In a 200 V servo motor, this part insulates the coils from the iron of one stator slot. 60,000 are needed a year.

- Slot, measured from the core's axis along the slot's centreline: mouth 3 wide at 30; shoulders 7.5 apart at 31.3; bottom corners 18 apart at 51; deepest point at 53.4. Corners have a radius of 0.5.
- The core is 82 long. A plastic end plate, 2.5 thick, lies on each end; its window is 0.15 larger than the slot on every side.
- The first wires lie 0.26 from the slot's long sides.
- A wire guide 2.2 across travels through the mouth during winding, which must stay open.
- Creepage from wire to iron round each end: at least 2.5.
- Insulation class F; the wound stator is dipped in varnish and baked.

Only 0.26 mm lies between wire and iron, so the liner has to be a film: 0.25 mm in all, polyester faced with aramid paper because plain polyester falls short of class F. A moulded liner this thin would hardly fill over the length of the core.

It is cut flat by laser and creased hot over a form, with 0.5 mm bends that follow the slot's corners. The section runs from one tooth tip round the bottom to the other. It stops just behind each tip, which leaves the 3 mm mouth free for the wire guide.

The length is 82 + 2 × 2.5 = 87 mm, so the liner passes right through both end plates. From the wire to the iron, a spark must then creep over the film's 0.25 mm edge and down 2.5 mm: 2.75 mm in all.

CAD program (FreeCAD, mm):

```python
"""Slot liner."""

import math
import FreeCAD as App
import Part
from FreeCAD import Vector

SLOTS = 12
LAMINATIONS = 164
LAMINATION_T = 0.5
CORE_L = LAMINATIONS * LAMINATION_T
TOOTH_W, TIP_R, NECK_U, SLOT_U, SLOT_MOUTH = 9, 30, 31.2, 51.6, 3  # U: along a tooth, from the axis
LINER_T = 0.25
LINER_R = 0.5
CAP_T = 2.5


def turn(point, degrees):
    """A point turned about the origin."""
    return App.Rotation(Vector(0, 0, 1), degrees).multVec(point)


def mirrored(corners, sx, sy):
    return [Vector(sx * p.x, sy * p.y, 0) for p in corners[::-1]]


SLOT_ANGLE = 360 / SLOTS


def slot_side():
    """One side of the slot on +x, from its mouth to its bottom."""
    along = lambda u, v: turn(Vector(u, v, 0), -SLOT_ANGLE / 2)
    tip = Vector(TIP_R, -SLOT_MOUTH / 2, 0)
    bottom = SLOT_U / math.cos(math.radians(SLOT_ANGLE / 2))
    return [tip, along(NECK_U, TOOTH_W / 2), along(SLOT_U, TOOTH_W / 2), Vector(bottom, 0, 0)]


def liner_corners():
    """The outside of a slot liner, from one tooth tip round to the next."""
    side = slot_side()
    side[0] = side[0] + (side[1] - side[0]) * 0.1
    return side + mirrored(side[:-1], 1, -1)


def rounded_path(corners, radius, inset):
    """Edges, start and end of a path that turns left at each rounded corner, moved to its left by inset."""
    normals = []
    for a, b in zip(corners, corners[1:]):
        d = (b - a).normalize()
        normals.append(Vector(-d.y, d.x, 0))

    start = corners[0] + normals[0] * inset
    end = corners[-1] + normals[-1] * inset
    edges = []
    p = start
    for corner, n1, n2 in zip(corners[1:-1], normals, normals[1:]):
        bisector = n1 + n2
        centre = corner + bisector * (radius / (1 + n1.dot(n2)))
        r = radius - inset
        a = centre - n1 * r
        b = centre - n2 * r
        middle = centre - bisector * (r / bisector.Length)
        edges.append(Part.LineSegment(p, a).toShape())
        edges.append(Part.Arc(a, middle, b).toShape())
        p = b
    edges.append(Part.LineSegment(p, end).toShape())
    return edges, start, end


LINER_L = CORE_L + 2 * CAP_T  # it laps through both end insulators

corners = liner_corners()
outside, outside_start, outside_end = rounded_path(corners, LINER_R, 0)
inside, inside_start, inside_end = rounded_path(corners, LINER_R, LINER_T)
end_edge = Part.LineSegment(outside_end, inside_end).toShape()
start_edge = Part.LineSegment(inside_start, outside_start).toShape()
profile = Part.Wire(outside + [end_edge] + inside[::-1] + [start_edge])

result = Part.Face(profile).extrude(Vector(0, 0, LINER_L))
Part.show(result)
```
